A robot's wrist is a fork of two flat plates, and each needs a light cover over its outer face, proof against splashes. Seen from outside, a plate has a round end of 63 mm radius about the wrist axis, which is the datum, and one of 52 mm radius 174 mm along, with a waist about 68 wide between them. A rubber gasket lies on its rim. M3 threads stand at 58.5 mm radius at ±72° and ±145°, at 90 mm along and ±29.5 across, and at 174 along and ±47.5 across. On one plate a circuit board, 84 across, and its cables, 94 across, rise 18 mm above the gasket round the wrist axis, and plate and cover turn about them by up to 105° either way; on the other, cables lie up to 6 mm high along the whole plate. One shape should serve both. Eighty a year.

The cover is a low lid with a round cap on it. The lid follows the plate's outline and is 13 mm high, with 11 inside for the 6 mm of cable. Its sides slope in by 7 mm. The cap over the wrist axis is 104 across and 24 high, which leaves 4 clear above the 18 mm that board and cables need; on the plate without a board it stays empty, the price of having one shape for both. A cap 57 high would be too tall for a light cover: the other 33 would weigh about 21 g on each. The cap's bevel is 4, which keeps 3 clear of the cables' outer edge as the cover turns; a bevel of 8 would leave only 0.4.

Nine bosses, 9.2 across, stand on the gasket, eight of them at the plate's threads. Counterbores leave 3 mm under the screw heads, so each M3 presses the rim down close beside it, and the spacing keeps the gasket tight round the waist. Round the far end it takes a ninth M3, on the centre line, 221.5 mm along: without it the rim would run about 150 mm from screw to screw and reach 52 mm beyond them, so the thin lid could lift off the rubber at the tip and let splashes in. With it, no screw is more than 86 mm from the next. The plates' designer is asked for a ninth M3 thread at that place in each plate, like the other eight, and the gasket's designer for a 3.4 hole there, in an eye 8.6 across. No cover is to be fitted until both are there: without its screw the tip can lift, and the ninth hole stands open to splashes.

Walls are 2 mm, or 1.8 square to the slopes and 1.5 round the counterbores, since every gram here hangs far out on the arm. PA12 powder printing makes lid, cap and bosses in one piece without a tool, and paint closes the surface.

The model, in CadQuery:

```python
"""Fork cover. Hides a fork plate's screws and the loom; its round cap holds the fifth joint's board."""

import math
import cadquery as cq

WRIST = 230
FORK_R = 63
FORK_END_R = 52
FORK_WAIST = (90, 34)
FORK_BLEND = 45
COVER_H, COVER_INSET, COVER_WALL, COVER_CAP_H, COVER_CAP_EDGE = 13, 7, 2, 24, 4  # the cap clears board and cables by 3 all round
CLEAR = {2.5: 2.9, 3: 3.4, 4: 4.5, 5: 5.5, 6: 6.6, 8: 9, 10: 11}
SINK = {2.5: 5, 3: 6.2, 4: 8, 5: 9.5, 6: 11, 8: 14.5, 10: 18}
J20_D = 104  # barrel
J17_PORT_Z = 56
FORK_L = WRIST - J17_PORT_Z


def polar(r, angle):
    return r * math.cos(math.radians(angle)), r * math.sin(math.radians(angle))


def both(angles):
    return [way * a for a in angles for way in (1, -1)]


def circle(r, angles, x=0):
    return [(x + px, py) for px, py in (polar(r, a) for a in angles)]


def fork_outline(inset=0):
    """Two lobes and a waist; x runs along the tool."""
    (x, half), big, small = FORK_WAIST, FORK_R - inset, FORK_END_R - inset
    corners = ((0, -1), (FORK_L, -1), (FORK_L, 1), (0, 1), (0, -1))
    return (
        cq.Sketch()
        .circle(big)
        .push([(FORK_L, 0)])
        .circle(small)
        .reset()
        .polygon([(at, k * (half - inset + (at - x) * 0.04)) for at, k in corners])
        .clean()
        .reset()
        .vertices(cq.selectors.BoxSelector((1, -big, -1), (x, big, 1)))
        .fillet(FORK_BLEND + inset)
        .reset()
        .vertices(cq.selectors.BoxSelector((x + 10, -big, -1), (FORK_L, big, 1)))
        .fillet(2 * FORK_BLEND + inset)
        .reset()
    )


def tapered(inset, top_inset, height):
    """The fork's outline, drawn in toward the top."""
    top = fork_outline(top_inset).moved(cq.Location(cq.Vector(0, 0, height)))
    return cq.Workplane("XY").placeSketch(fork_outline(inset), top).loft(ruled=True)


def cap(r, low, high, edge):
    return cq.Workplane("XY", origin=(0, 0, low)).circle(r).extrude(high - low).faces(">Z").edges().chamfer(edge)


COVER_SCREWS = (
    circle(FORK_R - 4.5, both([72, 145]))
    + [(FORK_WAIST[0], y) for y in both([FORK_WAIST[1] - 4.5])]
    + circle(FORK_END_R - 4.5, both([90]) + [0], FORK_L)  # the last one holds the tip down
)

r, wall = J20_D / 2, COVER_WALL
room = (
    tapered(wall, wall + COVER_INSET * (1 - wall / COVER_H), COVER_H - wall)
    .cut(cq.Workplane("XY").pushPoints(COVER_SCREWS).circle(4.6).extrude(COVER_H))
    .union(cap(r - wall, 0, COVER_CAP_H - wall, COVER_CAP_EDGE - 1.5))
)
cover = (
    tapered(0, COVER_INSET, COVER_H)
    .union(cap(r, 1, COVER_CAP_H, COVER_CAP_EDGE))
    .edges(cq.selectors.NearestToPointSelector((0, 0, COVER_H)))
    .fillet(2)
    .cut(room)
    .faces(">Z")
    .workplane(origin=(0, 0, COVER_CAP_H))
    .pushPoints(COVER_SCREWS)
    .cboreHole(CLEAR[3], SINK[3], COVER_CAP_H - 3, COVER_CAP_H)
)

result = cover
```
